In a fruit gripper, one small cylinder has to swing two fingers at once, through this part on the end of its rod. Two 3 mm steel pins, 12 mm long, sit in it at x = ±4.5 mm; each runs in the slotted fork of a finger lever, 6 mm thick and 8 mm high, which comes in from its own side from a pivot at x = ±22 and tilts up to 24.6 degrees either way. The rod's shoulder lies 14 mm behind the pins and ends in an M3 thread 5 mm long, the palm's walls stand at y = ±7.1 on both sides of the 16 mm stroke, and the cylinder pushes with 150 N at most. Each year 120 are built.

The levers enter from both sides at the same height, so the part becomes a small fork with an open slot across it. It is milled from 6061, tumbled and painted.

The slot is 6.4 mm wide, which gives the 6 mm levers 0.2 mm on each side. Its floor lies 7.5 mm behind the pins. A lever tilted by 24.6 degrees reaches 4 x tan 24.6 + 4 / cos 24.6 = 6.2 mm back at the yoke's edge, so it stays clear.

The cheeks are 3.3 mm thick, and a pin sits 2.8 mm deep in each. At 75 N it presses with 75 / (2 x 2.8 x 3) = 4.5 MPa. The pins are held by a press fit in holes reamed to 2.98 mm.

Behind the slot, 6.5 mm of solid metal takes the rod's thread. The outside is 13 mm across, 0.6 mm short of each palm wall, so the walls keep the yoke from unscrewing itself.

The model, in build123d:

```python
"""Yoke. z runs from the gripper's mounting flange toward the fingertips: the pins lie at z = 76, and the rod comes from below."""

from build123d import *

PIVOT_Z = 76
YOKE_PIN_X = 4.5
PIN_TIGHT = 0.02
ADD, CUT = Mode.ADD, Mode.SUBTRACT
PITCH = {2: 0.4, 2.5: 0.45, 3: 0.5, 4: 0.7, 5: 0.8, 6: 1, 8: 1.25}
UP = (0, 0, 1)
FORE = (0, -1, 0)
FRONT = Plane.XZ  # sketch in x, z; extrudes along -y
FAR = 1200  # a length that passes right through


def outline(points):
    """A closed sketch through (u, v) or (u, v, corner radius)."""
    with BuildSketch() as sketch:
        Polygon(*[p[:2] for p in points], align=None)
        for p in points:
            if len(p) > 2 and p[2]:
                fillet(sketch.vertices().sort_by_distance((*p[:2], 0))[0], p[2])
    return sketch.sketch


def panel(u0, u1, v0, v1, r=0):
    return outline([(u0, v0, r), (u1, v0, r), (u1, v1, r), (u0, v1, r)])


def pad(sketch, start, end, plane=Plane.XY, mode=ADD):
    """Extrudes a sketch between two levels of a plane."""
    return extrude(plane.offset(start) * sketch, amount=end - start, dir=plane.z_dir, mode=mode)


def block(x0, x1, y0, y1, z0, z1, r=0, mode=ADD): pad(panel(x0, x1, y0, y1, r), z0, z1, mode=mode)


def spin(section, mode=ADD): revolve(FRONT * outline(section), Axis.Z, mode=mode)


def through(d, at, along, depth, **more): return dict(at=tuple(at), along=tuple(along), d=d, depth=depth, blind=False, **more)


def reamed(d, at, along, depth, blind=False): return {**through(round(d - 0.2, 1), at, along, depth, ream=d), "blind": blind}


def tapped(m, at, along, deep, blind=True):
    core = round(m - PITCH[m], 2 if m < 4 else 1)
    return dict(at=tuple(at), along=tuple(along), d=core, depth=deep + 2 * PITCH[m] * blind, blind=blind, tap=m, tap_depth=deep)


def drill(holes):
    """Cuts a table of holes. Threads are plain, at their major diameter."""
    cutters = []
    for h in holes:
        r, deep = h.get("ream", h["d"]) / 2, h["depth"]
        wide, step = (h["tap"] / 2, h["tap_depth"]) if "tap" in h else (h["counterbore"][0] / 2, h["counterbore"][1]) if "counterbore" in h else (r, deep)
        mouth = [(h["countersink"] / 2, 0), (wide, h["countersink"] / 2 - wide)] if "countersink" in h else [(wide, 0)]
        section = [(0, 0), *mouth, (wide, step), *([(r, step), (r, deep)] if step < deep else []), (0, deep + 0.6 * r * h["blind"])]
        with BuildPart() as cutter:
            spin(section)
        cutters.append(Plane(h["at"], z_dir=h["along"]) * cutter.part)
    add(cutters, mode=CUT)


YOKE_Z = PIVOT_Z  # its pins, at half stroke


def yoke_holes(): return [reamed(3 - PIN_TIGHT, (x, 6.5, YOKE_Z), FORE, 13) for x in (-YOKE_PIN_X, YOKE_PIN_X)] + [tapped(3, (0, 0, YOKE_Z - 14), UP, 6.5, False)]


with BuildPart() as part:
    block(-8.5, 8.5, -6.5, 6.5, YOKE_Z - 14, YOKE_Z + 4.5)
    block(-9, 9, -3.2, 3.2, YOKE_Z - 7.5, FAR, mode=CUT)
    drill(yoke_holes())

result = part.part
```
